A robot's wrist bends 120 degrees up and down in the forearm's fork. If it overruns, a bumper on the fork's throat must catch it at 121 degrees; 400 a year, one above and one below.

Take the bend axis as origin, with x forward along the forearm and z up. The throat is a flat wall at x = −70, between prongs 64 mm apart. A round plug of 55 mm diameter fills the wall's middle and must stay free, and the forearm ends at z = ±48. What hits the bumper is the tool drive's housing: a cylinder 62 mm across, whose axis passes through the origin and which is plain from 51 to 73 mm out.

The drive pushes with up to 39 N m. The place is open to splashes and the hose.

At 121 degrees the cylinder's flank slants across the corner between wall and forearm edge, so the bumper is a wedge whose face lies along that flank. It touches between 58 and 72 mm from the bend axis, on the plain part of the housing. At 65 mm, 39 N m becomes 600 N. At 120 degrees the housing still clears the face by about 1 mm.

On the wall the wedge covers z = 30 to 46, between plug and edge, and it stands 13.0 mm out at most. It is 12 mm thick, which leaves the prongs well clear. The flat back gives 16 × 12 mm for glue. Of the 600 N, 514 N press it against the wall, and 309 N shear the glue toward the plug. That is 1.6 N/mm², which a structural polyurethane glue bears on roughened, unpainted faces.

Polyether polyurethane of 60 Shore D yields enough to spread the line contact and doesn't mind water, which breaks polyester grades down in time. The outline is milled from 12 mm sheet, with 1 mm radii at the two corners the housing can touch. The piece is symmetrical through its thickness, so one shape serves above and below.

The part in build123d (millimetres):

```python
"""Wrist bumper."""

from build123d import *

TRAVEL = {"waist": 170, "shoulder": 110, "elbow": 148, "roll": 160, "bend": 120, "twist": 360}  # each way
FORK_THROAT = 70
TWIST_D = 62
BUMPER, BUMPER_T, BUMPER_REACH = (58, 72), 12, TRAVEL["bend"] + 1  # the tool drive's housing meets it between these distances from the bend axis


def point(at, x=0, y=0, z=0):
    return [round(v, 4) for v in (at * Pos(x, y, z)).position]


def level(z):
    """A face at z that looks up."""
    return Pos(0, 0, z)


def pilot(holes):
    """Diameter and depth of the drill that goes before a tap or reamer."""
    if holes.kind == "tap":
        return round(holes.d - holes.pitch, 2), holes.depth + 3 * holes.pitch
    return (round(holes.d - 0.2, 1), holes.depth + 1) if holes.kind == "ream" else (holes.d, holes.depth)


def outline(points, plane=Plane.XY):
    """A face through points; a third number rounds that corner, or chamfers it if it is negative."""
    with BuildSketch(plane) as sketch:
        Polygon(*[p[:2] for p in points], align=None)
        for u, v, size in (p for p in points if len(p) == 3):
            corner = sketch.vertices().sort_by_distance((u, v, 0))[0]
            fillet(corner, size) if size > 0 else chamfer(corner, -size)
    return sketch.sketch


def spin(profile, at=Location(), mode=Mode.ADD):
    """Revolves a profile of (radius, z) about the z of a frame."""
    revolve(at * outline(profile, Plane.XZ), Axis(at.position, at.z_axis.direction), mode=mode)


def prism(sketch, z0, z1, at=Location(), mode=Mode.ADD):
    """Extrudes a sketch from z0 to z1 of a frame."""
    extrude(at * level(z0) * sketch, amount=z1 - z0, dir=at.z_axis.direction, mode=mode)


def pocket(sketch, z0, z1, at=Location()):
    prism(sketch, z0, z1, at, Mode.SUBTRACT)


def drill(*patterns):
    """Cuts patterns of holes into the part that is being built."""
    for holes in patterns:
        r, (core, deep) = holes.d / 2, pilot(holes)
        mouth = [(0, holes.sink[1]), (holes.sink[0] / 2, holes.sink[1]), (holes.sink[0] / 2, 0)] if holes.sink else [(0, 0)]
        floor = [(core / 2, -holes.depth), (core / 2, -deep), (0, -deep - 0.18 * core)] if holes.blind else [(0, -holes.depth)]
        with BuildPart(mode=Mode.PRIVATE) as bit:
            spin([*mouth, (r, 0), (r, -holes.depth), *floor])
        add([holes.face * Pos(x, y) * bit.part for x, y in holes.spots], mode=Mode.SUBTRACT)


def flat_piece(sketch, thickness, *patterns, window=None):
    with BuildPart() as piece:
        prism(sketch, 0, thickness)
        if window:
            pocket(window, 0, thickness)
        drill(*patterns)
    return piece.part


def bumper_outline():
    """The upper wedge on the fork's throat, drawn about the bend axis.

    Its y is the brief's z. The thickness runs across the fork, with its middle in the fork's middle.
    """
    near, far = (point(Rot(0, 0, BUMPER_REACH), along, TWIST_D / 2)[:2] for along in BUMPER)
    return outline([(*near, 1), (*far, 1), (-FORK_THROAT, far[1]), (-FORK_THROAT, near[1] - 4)])


result = flat_piece(bumper_outline(), BUMPER_T)
```
